The robot's tower needs a top cover that also carries the screen panel. Coordinates start at the floor under the tower's middle: x right, y rear, z up, mm.

The tower's plan is 414 × 490 with corners of radius 80. Its side skins end at z = 941.5; the sliding door in front ends at 955, but it wraps round the corners, and there its top falls to 941.5 between y = −205 and −185. The sheet roof's top face is z = 939.5. M4 screws come up through it at x = ±190, y = −150 and 130, in slots 4.5 × 6 that point at the pattern's middle.

The screen panel is 280 × 452, corner radius 12, and its edge sits at z = 966, with screws at x = ±131, y = ±205. Its electronics hang below, up to 236 wide, between y = −205 and 183. The whole head weighs 17 N, and people lean on it. The robot may be 1,100 high. Indoors; 3,000 a year.

People lean on this cover, so I choose PC-ABS, tougher than plain ABS, moulded 3 mm thick in white.

The panel lies in a well; the gap round it is 0.4 mm at the ledge and about 1 mm at the top. Its ledge is 17 wide at the sides, which takes the screws, and the opening inside is 246 × 435, so the electronics pass through.

Four long bosses reach down to the roof. Each holds a melted-in M4 insert, 8 long, because the head comes off for service and a screw cut into plastic would wear. The bosses are cored up to the wall to avoid thick sections. Their pattern measures 472 across the diagonal, so shrinkage shifts them noticeably; the roof's slots take that up and keep the cap centred.

The lower edge steps up at the front to clear the door. The top slopes by 1.6 degrees, down toward the front.

CAD program (FreeCAD, mm):

```python
"""Cap."""

import math
import FreeCAD as App
import Part
from FreeCAD import Vector

WIDTH, DEPTH, HEIGHT = 420, 490, 1000
TOWER_W = 414
CORNER_R = 80
WALL = 3
DRAFT = 1
LONG_DRAFT = 0.6  # on the deep cores of the bosses
SEAM = 1
BROW_Z, CAP_LOW, BROW_YS = 955.5, 942, (-205, -185)  # the seam under the cap steps down at the corners
CAP_TOP, CAP_SLOPE, CAP_BEVEL, CAP_KNEE, CAP_EDGE_R = 986, 1.6, 12, 960, 6
PANEL_W, PANEL_L, PANEL_R, PANEL_SEAT, PANEL_LEDGE = 280, 452, 12, 966, 17
SHEET_T = 1.5
ROOF_Z = 938
INSERT_BOSS = (8.6, 5)
INSERT_L = 8
UP = Vector(0, 0, 1)
BOTH = (-1, 1)


def tan(degrees):
    return math.tan(math.radians(degrees))


CAP_SCREW_X, CAP_SCREW_YS = 190, (-150, 130)
CAP_SEATS = [Vector(s * CAP_SCREW_X, y, ROOF_Z + SHEET_T) for y in CAP_SCREW_YS for s in BOTH]
PANEL_SEATS = [Vector(s * (PANEL_W / 2 - 9), y, PANEL_SEAT) for y in (-205, 205) for s in BOTH]


def outline(width, height, radius, z):
    """A rounded rectangle around the z axis, at height z."""
    x, y = width / 2 - radius, height / 2 - radius
    corners = [(x, y, 0), (-x, y, 90), (-x, -y, 180), (x, -y, 270)]
    arcs = [Part.makeCircle(radius, Vector(cx, cy, z), UP, start, start + 90) for cx, cy, start in corners]
    edges = []
    for arc, following in zip(arcs, arcs[1:] + arcs[:1]):
        edges += [arc, Part.makeLine(arc.Vertexes[-1].Point, following.Vertexes[0].Point)]
    return Part.Wire(edges)


def plan(inset, z):
    """The tower's plan, set in by inset, at height z."""
    return outline(TOWER_W - 2 * inset, DEPTH - 2 * inset, CORNER_R - inset, z)


def across(corners):
    """A side view (y, z) drawn through the whole width."""
    points = [Vector(-WIDTH, y, z) for y, z in corners]
    return Part.Face(Part.makePolygon(points + points[:1])).extrude(Vector(2 * WIDTH, 0, 0))


def under_cap(gap):
    """All that lies under the seam of the cap, raised by gap."""
    return across([(-DEPTH, 0), (DEPTH, 0), (DEPTH, CAP_LOW + gap), (BROW_YS[1], CAP_LOW + gap), (BROW_YS[0], BROW_Z + gap), (-DEPTH, BROW_Z + gap)])


def cap_body(inset=0):
    low = CAP_LOW - 10
    lean = (CAP_KNEE - low) * tan(DRAFT) / 2
    bevel = (HEIGHT - CAP_KNEE) * tan(CAP_BEVEL)
    body = Part.makeLoft([plan(inset - lean, low), plan(inset + lean, CAP_KNEE), plan(inset + lean + bevel, HEIGHT)], True, True)
    top, rise = CAP_TOP - inset, DEPTH * tan(CAP_SLOPE)
    body = body.common(across([(-DEPTH, 0), (DEPTH, 0), (DEPTH, top + rise), (-DEPTH, top - rise)])).Solids[0]
    roof = max(body.Faces, key=lambda face: face.CenterOfMass.z)
    return body.makeFillet(CAP_EDGE_R - inset, roof.Edges)


def panel_well(grow=0):
    more = 2 * (SEAM + grow)
    width, length, radius = PANEL_W + more, PANEL_L + more, PANEL_R + more / 2
    floor = PANEL_SEAT - grow
    draft = (HEIGHT - floor) * tan(DRAFT)
    return Part.makeLoft([outline(width - 2 * draft, length - 2 * draft, radius - draft, floor), outline(width, length, radius, HEIGHT)], True, True)


cap = cap_body().cut(cap_body(WALL).cut(panel_well(WALL)))
cap = cap.cut(panel_well()).cut(under_cap(SEAM / 2))
opening = outline(PANEL_W - 2 * PANEL_LEDGE, PANEL_L - PANEL_LEDGE, 8, PANEL_SEAT)
cap = cap.cut(Part.Face(opening).extrude(Vector(0, 0, -WALL)))
for place in PANEL_SEATS:
    cap = cap.cut(Part.makeCylinder(3.4 / 2, 2 * WALL, place - UP * WALL))

outside, pilot = INSERT_BOSS
for place in CAP_SEATS:  # cored up to the wall
    room = CAP_TOP + place.y * tan(CAP_SLOPE) - WALL - place.z
    length = room + 1
    cap = cap.fuse(Part.makeCone(outside / 2, outside / 2 + length * tan(DRAFT), length, place))
    cap = cap.cut(Part.makeCone(pilot / 2, pilot / 2 - room * tan(LONG_DRAFT), room, place))
    cap = cap.cut(Part.makeCylinder(pilot / 2, INSERT_L, place))

result = cap.removeSplitter()
Part.show(result)
```
